This is the core of a walking robot's foot, between two shin plates and inside a rubber shoe. Positions are in mm from the knee axis along the shin.

- The shin plates are 5 thick, with inner faces 41 apart. Each has a slot 12.3 long and 5.3 wide, centred at 111, and ends at 121.5.
- M3 screws draw the shin plates together on spacers 41 long and 6 across flats. Two spacers stand at 103, 8 to each side of the foot's mid-plane.
- The sole is at 140, with 2.5 of rubber under the foot's edge.
- The shoe is glued to the foot, and four M2 x 8 screws keep it from peeling, at 124 (±15 across) and 132.5 (±4.5).
- Loads at the sole: 32 N along the shin, or 18 N square to the foot's plane.
- The foot is changed without glue. 60 a year.

The slots ask for a flat plate with a tab at each side, so I cut it by laser from 5 mm ABS. Between the shin plates it is 41 mm wide, as wide as the spacers are long, and it stands there dry. The M3 screws clamp it only if it comes out no narrower than the spacers; otherwise the tabs still hold it, but the sole can rock by about 0.7 mm each way in the slots' play. The tabs are 12 mm long with 0.6 mm chamfers to find the slots. The near spacers clear its faces by 2 mm.

Below the slots the plate widens into a vee, whose shoulders bear on the shin plates' ends. The contact is only 1.05 x 5 mm on each side, but 32 N gives 3 MPa there. If the shoulders yield by 0.15 mm, the tabs take over.

The side load bends the plate most at the lower end of the tabs, beside the windows: 18 N x 23 mm on a section of 13.4 x 5 mm is about 7 MPa. The M2 holes are tapped through the full 5 mm. Two windows save weight inside the vee.

The part in CadQuery (millimetres):

```python
"""Foot plate. Its tabs stand dry in the shin plates' slots. It is as wide as the spacers are long, to fill the gap between the shin plates; its shoulders bear on the plates' ends."""

import math
import cadquery as cq

TIBIA = 140
SPAN = 41  # between the shin plates' inner faces
LEAD_IN = 0.6
SHIN_T = 5
SHIN_EDGE = [(-45.5, 7), (-42.5, 10), (-11, 20), (35, 20), (118, 9.5), (121.5, 6.5)]
WINDOW_R = 0.5
TAB_X = 111
TAB_L = 12
FOOT_TOP, FOOT_SHOULDER = 101, SHIN_EDGE[-1][0]
FOOT_WINDOW = [(108, 6), (108, 12.5), (111.5, 16), (120, 16), (131.5, 2.2), (112, 2.2)]
FOOT_SCREWS = [(x, s * y) for x, y in ((124, 15), (132.5, 4.5)) for s in (1, -1)]
SOLE_R = 8
SHOE_WALL = 2.5


def toe(inset):
    """The vee of the foot, so far inside the shoe's outer face: from the shin plates' ends to a round sole."""
    centre, heel = cq.Vector(TIBIA - SOLE_R, 0), cq.Vector(FOOT_SHOULDER, SPAN / 2 + SHIN_T)
    lean = math.atan2(heel.y, heel.x - centre.x) - math.acos(SOLE_R / (heel - centre).Length)
    touch = centre + cq.Vector(math.cos(lean), math.sin(lean)) * (SOLE_R - inset)
    top = heel.y - inset / math.sin(lean)
    return (
        cq.Workplane("XY")
        .moveTo(touch.x, -touch.y)
        .lineTo(FOOT_SHOULDER, -top)
        .lineTo(FOOT_SHOULDER, top)
        .lineTo(touch.x, touch.y)
        .threePointArc((TIBIA - inset, 0), (touch.x, -touch.y))
        .close()
    )


tip = toe(SHOE_WALL).extrude(SHIN_T)
tabs = (
    cq.Workplane("XY")
    .center(TAB_X, 0)
    .rect(TAB_L, SPAN + 2 * SHIN_T)
    .extrude(SHIN_T)
    .edges("|Z")
    .chamfer(LEAD_IN)
)
plate = (
    cq.Workplane("XY")
    .center((FOOT_TOP + FOOT_SHOULDER) / 2, 0)
    .rect(FOOT_SHOULDER - FOOT_TOP, SPAN)
    .extrude(SHIN_T)
    .union(tabs)
    .union(tip)
)
for s in (1, -1):
    window = (
        cq.Workplane("XY")
        .polyline([(x, s * y) for x, y in FOOT_WINDOW])
        .close()
        .extrude(SHIN_T)
        .edges("|Z")
        .fillet(WINDOW_R)
    )
    plate = plate.cut(window)
plate = plate.faces(">Z").workplane(origin=(0, 0, 0)).pushPoints(FOOT_SCREWS).hole(2)  # M2

result = plate
```
